The fitter sets a timer's delay by turning this dial with the fingers and reads it against ten marks on the case behind. 100,000 are needed a year.

Depths count from the case's front face, on the dial's axis.

- Case: bore 7.8, ending at 2.4 behind the face; then 2.6 free. Round the bore is a recess of 6.0 radius, 1.2 deep, spanning 290°.
- Marks: centred at 7.4 radius.
- Lamps and a case step limit the radius to 9.85.
- Potentiometer shaft: added from the front. It has a 9.4 domed head, 1.2 deep, with its face 3.5 in front of the case. Two flats with ribs measure 1.78 across, on a 2.7 diameter. Its barbs catch 2.65 behind the case's face.
- Travel is 240°, the same as the potentiometer's own; the case should take the load at the ends.
- Fingers may apply 0.25 Nm at the ends.
- Fit from the front, without tools.

The marks lie behind the dial, so it is clear polycarbonate, which is also tough enough for snap hooks. A groove in its face is the pointer.

It is 19.3 in diameter, 0.2 inside the limit all round, with 90 flutes for grip. Face and skirt are 1.8 and 1.2 thick.

A 50° lug runs in the 290° recess and leaves 240° of travel. It engages by 1.0 between radii 3.9 and 5.8. At 0.25 Nm it carries 250 / 4.85 = 52 N on 1.9 mm², or 27 MPa, which the case can take. The potentiometer also ends at 240°, so a test must show that the lug stops first.

Two hooks pass the bore and catch 0.3 behind it. Each leg is 1.1 thick and 4.2 long, so the strain in passing is 1.5 x 1.1 x 0.3 / 4.2² = 2.8%, acceptable once. Openings above the hooks let the mould form them; the shaft's head covers these.

The hub's keyed hole is 1.7 across its flats, so the shaft's ribs are crushed and leave no play.

The model, in build123d:

```python
"""Dial, drawn from its own face at z = 0, which is 3.5 in front of the case's; z points to the front.

COLLAR_X and DIAL_X count from the case's rear rim, 57 behind its front face.
"""

from build123d import *

DRAFT = 0.5
PLAY = 0.1
BORE = 7.8
COLLAR_X = 54.6
STOP_R = 5.8
STOP_DEPTH = 1.2
STOP_ANGLE = 50
TICK_R = 7.4
DIAL_X, DIAL_D, DIAL_H, DIAL_TAPER, FLUTES = 60.5, 19.3, 3.4, 2.5, 90
HEAD_D, HEAD_RIM, HEAD_T = 9.4, 0.5, 1.2
DIAL_FACE, DIAL_WALL, HUB_W, LEG_W, LEG_T, CATCH = 1.8, 1.2, 3.8, 2, 1.1, 0.3
SHAFT_D = 2.7
DIAL_FLATS = 1.7
HUB_END = COLLAR_X - PLAY - DIAL_X
DOWN = (Align.CENTER, Align.CENTER, Align.MAX)


def sector(radius, angle):
    """A slice of a disc, symmetric about +y."""
    with BuildSketch(mode=Mode.PRIVATE) as face:
        with BuildLine():
            rim = CenterArc((0, 0), radius, 90 - angle / 2, angle)
            Polyline(rim @ 1, (0, 0), rim @ 0)
        make_face()
    return face.sketch


def dome(d, rim, height):
    """A round head on z = 0 with a spherical face."""
    with BuildPart(mode=Mode.PRIVATE) as head:
        with BuildSketch(Plane.XZ):
            with BuildLine():
                Polyline((0, height), (0, 0), (d / 2, 0), (d / 2, rim))
                TangentArc((0, height), (d / 2, rim), tangent=(1, 0))
            make_face()
        revolve(axis=Axis.Z)
    return head.part


def keyway(flats, more=PLAY):
    """The shaft's two-flat section."""
    with BuildSketch(mode=Mode.PRIVATE) as face:
        Circle((SHAFT_D + more) / 2)
        Rectangle(flats, 2 * SHAFT_D, mode=Mode.INTERSECT)
    return face.sketch


journal, catch = BORE / 2 - PLAY, HUB_END
with BuildPart() as hub:  # two hooks, a journal and the stop lug
    with BuildSketch(Plane.XZ):
        Polygon((0, -DIAL_FACE), (0, catch - 1.2), (journal - PLAY, catch - 1.2), (BORE / 2 + CATCH, catch - 0.3),
                (BORE / 2 + CATCH, catch), (journal - PLAY / 2, catch), (journal, -DIAL_FACE), align=None)
    revolve(axis=Axis.Z)
    with BuildSketch(Plane.XY.offset(-DIAL_FACE)), PolarLocations(journal, 2):
        Rectangle(2 * LEG_T, LEG_W)
    extrude(amount=catch, taper=DRAFT, mode=Mode.INTERSECT)
    with BuildSketch(Plane.XY.offset(-DIAL_FACE)):
        Circle(journal)
        Rectangle(HUB_W, BORE, mode=Mode.INTERSECT)
    extrude(amount=catch + DIAL_FACE, taper=DRAFT)
    with BuildSketch(Plane.XY.offset(-DIAL_FACE)):
        add(sector(STOP_R, STOP_ANGLE))
    extrude(amount=DIAL_FACE - DIAL_H - STOP_DEPTH + PLAY)
with BuildPart() as dial:
    with BuildSketch(Plane.XY.offset(-DIAL_H)):
        Circle(DIAL_D / 2)
    extrude(amount=DIAL_H, taper=DIAL_TAPER)
    fillet(dial.edges().sort_by(Axis.Z)[-1], 0.5)
    with PolarLocations(DIAL_D / 2 + 0.15, FLUTES, 180 / FLUTES):
        with Locations(Location((0, 0, -DIAL_H), (0, -DIAL_TAPER, 0))):
            Cylinder(0.3, 3 * DIAL_H, mode=Mode.SUBTRACT)
    with BuildSketch(Plane.XY.offset(-DIAL_H)):
        Circle(DIAL_D / 2 - DIAL_WALL)
    extrude(amount=DIAL_H - DIAL_FACE, taper=DIAL_TAPER, mode=Mode.SUBTRACT)
    fillet(dial.edges(Select.LAST).group_by(Axis.Z)[-1], 0.4)
    with BuildSketch():  # openings over the hooks, under the shaft's head
        Circle(HEAD_D / 2 - PLAY)
        Circle(journal, mode=Mode.SUBTRACT)
        Rectangle(HEAD_D, LEG_W, mode=Mode.INTERSECT)
    extrude(amount=-DIAL_FACE, mode=Mode.SUBTRACT)
    add(hub)
    add(dome(HEAD_D + PLAY, HEAD_RIM, HEAD_T), rotation=(180, 0, 0), mode=Mode.SUBTRACT)
    extrude(keyway(DIAL_FLATS), HUB_END, mode=Mode.SUBTRACT)  # drives the shaft's flats
    with Locations((0, TICK_R)):  # pointer
        Box(0.5, 3, 0.25, align=DOWN, mode=Mode.SUBTRACT)

result = dial.part
```
